This plate joins a horizontal beam to an upright post and lets the beam slide up and down until it is clamped by hand. Two per rig, 40 a year.

Take the centre of the plate's post side as datum. The post is 60 mm wide with a vertical slot, 10 mm at the mouth and 19 mm deep. A steel block slides in the slot. It has M8 threads 45 mm above and below the datum, lying 2 to 13 mm behind the post's face, for clamp levers with 30 mm studs and 19 mm hubs. It is also located by two shoulder screws, 6 mm with an M5 end, 22 mm above and below; their shoulders seat against the plate.

The beam, 60 x 60 mm, lies against the plate's other side, centred on the datum. Its 10 mm slot runs horizontally and takes M8 slot nuts. The beam pulls away from the post with up to 1.25 kN per plate, reversing.

The plate has to lie flat on the post and still be screwed to the beam, so the two beam screws go in from the post side with countersunk heads. They sit 17 mm to either side of centre, in line with the beam's slot.

It is milled from 6061-T6 flat bar, 60 x 120 x 15 mm, and anodised. The height carries the lever holes at 45 mm, where the hubs clear the beam by 5.5 mm, with 15 mm of plate beyond. The thickness suits the 30 mm studs: they end 15 mm behind the post's face, right through the block's thread and 4 mm short of the slot's floor. The M5 threads for the shoulder screws go through.

With 1.25 kN at the middle of a 90 mm span the moment is 28 N m. Even if the countersinks went right through, the stress would be 31 MPa.

The model, in build123d:

```python
"""Clamp plate."""

import math
from dataclasses import dataclass
from build123d import *

RIGHT = (1, 0, 0)
LEFT = (-1, 0, 0)
UP = (0, 0, 1)
SIDES = (-1, 1)
CUT = Mode.SUBTRACT
COARSE = {3: 0.5, 4: 0.7, 5: 0.8, 6: 1, 8: 1.25, 10: 1.5, 12: 1.75}
CLEAR = {3: 3.4, 4: 4.5, 5: 5.5, 6: 6.6, 8: 9, 10: 11, 12: 13}
LEAD_IN = 0.5


@dataclass(frozen=True)
class Bore:
    """A hole from the point `at` along `way`. With a pitch it is tapped `thread` deep; seat is a counterbore (d, depth), sink a 90 degree mouth."""

    at: tuple
    way: tuple
    d: float
    depth: float
    pitch: float = 0
    thread: float = 0
    seat: tuple = (0, 0)
    sink: float = 0
    blind: bool = False
    fit: bool = False

    @property
    def core(self):
        return round(self.d - self.pitch + 0.001, 1) if self.pitch else self.d


def tapped(at, way, size, thread, depth=None, **more):
    """A tapped hole: through if no drilling depth is given."""
    d, pitch = size if isinstance(size, tuple) else (size, COARSE[size])
    return Bore(at, way, d, depth or thread, pitch, thread, blind=bool(depth), **more)


PROFILE = 60
PLATE_R = 2
PLATE_T = 15
PLATE_H = 120
LEVER_Z = 45
CLAMP_BORES = [Bore((PLATE_T, 0, s * LEVER_Z), LEFT, CLEAR[8], PLATE_T) for s in SIDES]
CLAMP_SINKS = [Bore((0, s * 17, 0), RIGHT, CLEAR[8], PLATE_T, sink=18) for s in SIDES]
KEEPER_Z = 22
KEEPER_TAPS = [tapped((0, 0, s * KEEPER_Z), RIGHT, 5, PLATE_T) for s in SIDES]


def aim(at, way):
    """The place at a point whose z axis points along `way`."""
    return Plane(origin=at, z_dir=way).location


def outline(plane, points):
    """A closed sketch through (u, v), or (u, v, radius) at a round corner."""
    with BuildSketch(plane) as sketch:
        Polygon(*[p[:2] for p in points], align=None)
        for u, v, radius in (p for p in points if len(p) == 3):
            fillet(sketch.vertices().sort_by_distance((u, v, 0))[0], radius)
    return sketch.sketch


def frame(u0, u1, v0, v1, radius):
    return [(u0, v0, radius), (u1, v0, radius), (u1, v1, radius), (u0, v1, radius)]


def across(x):
    """The plane square to x; its sketch axes are y and z."""
    return Plane.YZ.offset(x)


def turn(profile, at=(0, 0, 0), way=UP, mode=Mode.ADD):
    """Revolves (diameter, z) points about the line through `at` along `way`."""
    section = outline(Plane.XZ, [(d / 2, *rest) for d, *rest in profile])
    revolve(aim(at, way) * section, Axis(at, way), mode=mode)


def drill(bores):
    for b in bores:
        wide, deep = b.seat
        mouth = [(wide, 0), (wide, deep), (b.d, deep)] if wide else [(b.sink, 0), (b.d, (b.sink - b.d) / 2)] if b.sink else [(b.d, 0)]
        if wide and b.fit:
            mouth[:1] = [(wide + 2 * LEAD_IN, 0), (wide, LEAD_IN)]
        wall = [(b.d, b.thread), (b.core, b.thread), (b.core, b.depth)] if b.thread and b.thread < b.depth else [(b.d, b.depth)]
        point = b.core / 2 / math.tan(math.radians(70)) if b.blind else 0
        points = [(0, 0), *mouth, *wall, (0, b.depth + point)]
        turn([p for k, p in enumerate(points) if p != points[k - 1]], b.at, b.way, CUT)


width = PROFILE
bottom = -PLATE_H / 2
top = PLATE_H / 2
thickness = PLATE_T
bores = CLAMP_BORES + CLAMP_SINKS + KEEPER_TAPS

with BuildPart() as plate:
    extrude(outline(across(0), frame(-width / 2, width / 2, bottom, top, PLATE_R)), thickness)
    drill(bores)

result = plate.part
```
